The shoulder straps of a worn harness are kept from spreading by a strap across the chest. You have its short left half, between a buckle socket and a sliding clip.

Measure from the edge of the socket's bar that faces the buckle's body, toward the wearer's left. That bar is 3.5 mm wide and 3 mm thick. The clip has a like bar, whose far edge is at 43.6 mm. Both have openings for 20 mm webbing. A three-bar slide, 13 mm long and made for two plies of 1 mm webbing, sits with its centre at 17.5 mm. The lifting force does not pass through here; the strap only holds the shoulder straps together as the wearer moves. Length is set on the other half. It meets sweat, rain and washing. Please plan for 1,000 a year.

With a light load and 20 mm hardware, the piece is polyester webbing, 20 × 1 mm, cut at about 100 mm from the roll. That is the length along the middle of its thickness. The program's flat pattern is 103 mm long, because it follows the side toward the chest, which is the outside of both turns. Cut to that, the ends would overlap by about 2 mm.

Both ends turn round their bars and come back over the outside, so the side toward the chest stays smooth. Only 43.6 mm is available, and each turn uses about 9 mm before the second ply lies flat. That leaves about 24 mm for the two laps. I give 14 mm to the socket's end, because the slide sits there and needs two plies under it, and 10 mm to the clip's end. The cut ends stop 1 mm apart, so they never pile up to three plies.

A 10 mm lap is short for bar tacks. It is accepted here only because the lifting force goes elsewhere.

The part in CadQuery (millimetres):

```python
"""Left sternum strap."""

import math
import cadquery as cq

LIGHT_WEB = 1
NARROW = 20
PLY_GAP = 0.1  # between two plies of one strap
BAR = 3  # the bars that webbing turns round
RAMP = 30  # the slope at which a returning ply comes down
WEB_BAR = 3.5
CLIP_X = 72
STERNUM_MOUTH = -4
PIPING_D = 4
CLIP_WALL = 1.4


def ramp_length(thick, bar=BAR):
    a = math.radians(RAMP)
    straight = (bar - PLY_GAP - 3 * thick * (1 - math.cos(a))) / math.sin(a)
    return 3 * thick * math.sin(a) + straight * math.cos(a)


def on_arc(x, z, radius, angle):
    """A point at this angle from the top of an arc, or from its bottom if the radius is negative."""
    a = math.radians(angle)
    return x + radius * math.sin(a), z + radius * math.cos(a)


def eye(thick, bar_width, lap, width, bar=BAR):
    """The end of a strap that turns round a bar at x = 0 and back onto itself, over its show face."""
    outer, inner = bar / 2 + thick, bar / 2
    top = 2 * outer
    foot = bar_width + ramp_length(thick, bar)  # where the ramp ends and the lap begins
    low = thick + PLY_GAP  # underside of the lap
    upper = (bar_width, top - 2 * thick)  # centres of the ramp's two bends
    lower = (foot, low + 2 * thick)
    return (
        cq.Workplane("XZ")
        .moveTo(0, 0)
        .threePointArc((-outer, outer), (0, top))
        .lineTo(bar_width, top)
        .threePointArc(on_arc(*upper, 2 * thick, RAMP / 2), on_arc(*upper, 2 * thick, RAMP))
        .lineTo(*on_arc(*lower, -thick, RAMP))
        .threePointArc(on_arc(*lower, -thick, RAMP / 2), (foot, low + thick))
        .lineTo(foot + lap, low + thick)
        .lineTo(foot + lap, low)
        .lineTo(foot, low)
        .threePointArc(on_arc(*lower, -2 * thick, RAMP / 2), on_arc(*lower, -2 * thick, RAMP))
        .lineTo(*on_arc(*upper, thick, RAMP))
        .threePointArc(on_arc(*upper, thick, RAMP / 2), (bar_width, top - thick))
        .lineTo(0, top - thick)
        .threePointArc((-inner, outer), (0, thick))
        .close()
        .extrude(width / 2, both=True)
    )


def socket_end(width):
    """Where the bar of a socket begins."""
    return width + 2 + WEB_BAR


CLIP_BAR_X = CLIP_X - PIPING_D / 2 - CLIP_WALL - WEB_BAR

span = CLIP_BAR_X - STERNUM_MOUTH - socket_end(NARROW)
free = span - 2 * (WEB_BAR + ramp_length(LIGHT_WEB)) - 1

result = (
    cq.Workplane("XY")
    .box(span, NARROW, LIGHT_WEB, centered=(False, True, False))
    .union(eye(LIGHT_WEB, WEB_BAR, 14, NARROW))
    .union(eye(LIGHT_WEB, WEB_BAR, free - 14, NARROW).mirror("YZ").translate((span, 0, 0)))
)
```
